Three rollers on a pump's rotor squeeze a silicone tube against a round track; please design the roller. We need 4,500 a year.

The track's radius is 30 mm about the rotor shaft, and the rollers' axles lie 18 mm from that shaft. The tube is up to 14.4 mm outside with a 2.4 mm wall, and must be closed to a gap of 4.0 mm over its whole flattened width. The discs that hold the axle stand 25 mm apart, and the shaft between them is 14 mm thick.

The roller runs on two ball bearings, 5 × 11 × 5 mm, whose inner rings are 6.9 mm outside. The axle has a 6.5 mm collar, 13.8 mm long, between them, and a 0.3 mm shim lies outside each bearing. The push is up to 200 N, at 600 rpm of the rotor, with liquid about if a tube bursts.

The gap fixes the diameter: 2 × (30 − 18 − 4) = 16 mm. The flattened tube fixes the length. Its wall has a section of π × 12 × 2.4 = 90 mm², which needs 22.6 mm at a 4 mm gap. I make the roller 24 mm long, with 0.5 mm chamfers that spare the tube, so 23 mm is straight. That leaves 0.5 mm to each disc for the shims.

It is turned from stainless 304 and passivated. Each end has a 10.99 mm seat, 5 mm deep, into which the bearing is pressed flush. The first seat is bored in the same chucking as the outside, so that they run true to each other. The 9 mm bore between the seats leaves a 1 mm shoulder that touches the outer ring only and clears the axle's collar. The wall over the bearings is 2.5 mm.

The part in OpenSCAD (millimetres):

```openscad
// Roller.

$fn = 96;

ROLLER_D = 16;
ROLLER_L = 24;
SMALL = [5, 11, 5];
SMALL_SEAT = SMALL[1] - 0.01;
CHAMFER = 0.5;
eps = 0.01;

module body() {
    r = ROLLER_D / 2;
    h = ROLLER_L / 2;
    rotate_extrude()
        polygon([
            [0, -h],
            [r - CHAMFER, -h],
            [r, -h + CHAMFER],
            [r, h - CHAMFER],
            [r - CHAMFER, h],
            [0, h]
        ]);
}

module roller() {
    difference() {
        body();
        cylinder(d = SMALL[1] - 2, h = ROLLER_L + 2 * eps, center = true);
        for (end = [0, 1])  // bearings 685
            mirror([0, 0, end])
                translate([0, 0, ROLLER_L / 2 - SMALL[2]])
                    cylinder(d = SMALL_SEAT, h = SMALL[2] + eps);
    }
}

roller();
```
